This part is the backbone of a sampler's moving tower. Datum: needle axis for x and y (y back), the deck's underside for z.

- Behind, at y 95: two arms with M4 threads at x ±26, z 98 and 147.
- In front, at y 89: a 12 mm rail on x 0, z 142 to 313, M3 screws at z 152.5, 227.5 and 302.5; end buffers (M3) at z 138.5 and 316.5; a sensor, M3 at x -36.5 and -17.5, z 290.
- A nut arm, 24 wide about x 23, passes through and travels between z 197 and 332.
- Behind: motor bracket, M3 at x 8 and 38, z 353; connector, x -8, z 213 and 257; cable clamp, x -21 and 5, z 187; a 13 mm cable bush at x -40, z 340.
- Sheet covers, outside at x ±52, one sheet of 1.5 left and two right, screwed at y 92: from the sides at z 150 and 324, and left from below at x -44.5, through a tab from z 90 to 91.5.

The needle may push up with 180 N. 200 a year.

All the units but the covers mount on one of two parallel faces 6 mm apart, so the part is a flat 6 mm plate of 6061-T6. Its outline and window are laser-cut, and the holes are drilled on a mill, so rail and arms are located in one set-up.

The needle's 180 N acts 92 mm ahead of the plate's middle: 16.6 N m. Beside the window, less two M3 threads, 66.5 mm of width remains, with a section modulus of 66.5 × 6² / 6 = 399 mm³. The stress is 42 MPa, far below yield.

The window is 27 mm wide and runs from z 192 to 337. That leaves the nut arm 1.5 mm at each side and 5 mm at each end of its travel, and 3.5 mm of plate between window and rail.

The plate spans x -50.5 to 49, so the covers lie flat on its edges. M3 threads in those edges keep 1.5 mm of metal on each side, which also speaks for 6 mm.

The model, in CadQuery:

```python
"""Spine."""

import cadquery as cq

RIGHT = (1, 0, 0)
LEFT = (-1, 0, 0)
UP = (0, 0, 1)
M3 = 3
CLEAR_M4 = 4.5
PITCH = {M3: 0.5}

SHEET = 1.5
BUSH_HOLE = 13
RAIL_PITCH, BLOCK_L = 25, 45  # MGN12H profile rail
BUFFER_D = 8
Z_RANGE = (-125, 0)
X_RAIL_Z = (98, 147)
RIBBON_DX = -8
TOWER_HALF = 52
TOWER_BOTTOM = 90
SPINE_Y = 89
SPINE_T = 6
Z_BLOCK_Z = 290
SHELL_SCREWS = [[(s * TOWER_HALF, SPINE_Y + SPINE_T / 2, z) for z in (150, 324)] for s in (-1, 1)]
TOWER_TAB_SCREW = [(7.5 - TOWER_HALF, SPINE_Y + SPINE_T / 2, TOWER_BOTTOM)]
TONGUE_SCREWS = [(x, z) for x in (-26, 26) for z in X_RAIL_Z]
SCREW_X = 23
Z_MOTOR_Z = 375
NUT_ARM_Z = (322, 332)
NUT_ARM_W = 24
Z_BRACKET_SCREWS = [(SCREW_X + dx, 353) for dx in (-15, 15)]
SENSOR_HOLES = [(-27 + dx, Z_BLOCK_Z) for dx in (-9.5, 9.5)]
JUNCTION_HOLES = [(RIBBON_DX, 235 + dz) for dz in (-22, 22)]
SPINE_CABLE_HOLE = (-40, 340)
CLAMP_HOLES = [(RIBBON_DX + dx, 187) for dx in (-13, 13)]


def pad(x0, x1, z0, z1):
    """A plate as thick as the spine."""
    return cq.Workplane("XY").box(x1 - x0, SPINE_T, z1 - z0, centered=False).translate((x0, SPINE_Y, z0))


def discs(centres, d):
    """Round cutters through the spine at x, z."""
    return cq.Workplane("XZ", origin=(0, SPINE_Y, 0)).pushPoints(centres).circle(d / 2).extrude(-SPINE_T)


def drill(body, points, way, d, depth):
    """Holes along a row of screws, to depth under their heads."""
    for point in points:
        body = body.cut(cq.Workplane(obj=cq.Solid.makeCylinder(d / 2, depth, cq.Vector(*point), cq.Vector(*way))))
    return body


def tap_blind(body, points, way, d, depth):
    """Blind threads to depth under the heads; the drill goes three pitches further."""
    body = drill(body, points, way, d, depth)
    return drill(body, points, way, d - PITCH[d], depth + 3 * PITCH[d])


def rail_holes(travel):
    """A rail is screwed down at its ends and in between; its other holes are capped."""
    length = BLOCK_L + travel[1] - travel[0]
    count = int((length - 10) // RAIL_PITCH) + 1
    picks = (0, count // 2, count - 1)
    return [(0, Z_BLOCK_Z + sum(travel) / 2 + (k - (count - 1) / 2) * RAIL_PITCH) for k in picks]


def buffers(travel):
    reach = BLOCK_L / 2 + BUFFER_D / 2
    return [(0, Z_BLOCK_Z + travel[0] - reach), (0, Z_BLOCK_Z + travel[1] + reach)]


half = TOWER_HALF - SHEET
nut_slot = pad(
    SCREW_X - NUT_ARM_W / 2 - 1.5,
    SCREW_X + NUT_ARM_W / 2 + 1.5,
    NUT_ARM_Z[0] + Z_RANGE[0] - 5,
    NUT_ARM_Z[1] + 5,
).edges("|Y").fillet(4.5)

spine = (
    pad(-half, half - SHEET, TOWER_BOTTOM + SHEET, Z_MOTOR_Z - 5)
    .edges("|Y").edges("<X").edges("<Z").fillet(2)
    .cut(nut_slot)
    .cut(discs([SPINE_CABLE_HOLE], BUSH_HOLE))
    .cut(discs(TONGUE_SCREWS, CLEAR_M4))
    .cut(discs(rail_holes(Z_RANGE) + Z_BRACKET_SCREWS, M3))
    .cut(discs(buffers(Z_RANGE) + SENSOR_HOLES + JUNCTION_HOLES + CLAMP_HOLES, M3))
)
spine = tap_blind(spine, SHELL_SCREWS[0], RIGHT, M3, 8)
spine = tap_blind(spine, SHELL_SCREWS[1], LEFT, M3, 9.5)
spine = tap_blind(spine, TOWER_TAB_SCREW, UP, M3, 8)

result = spine
```
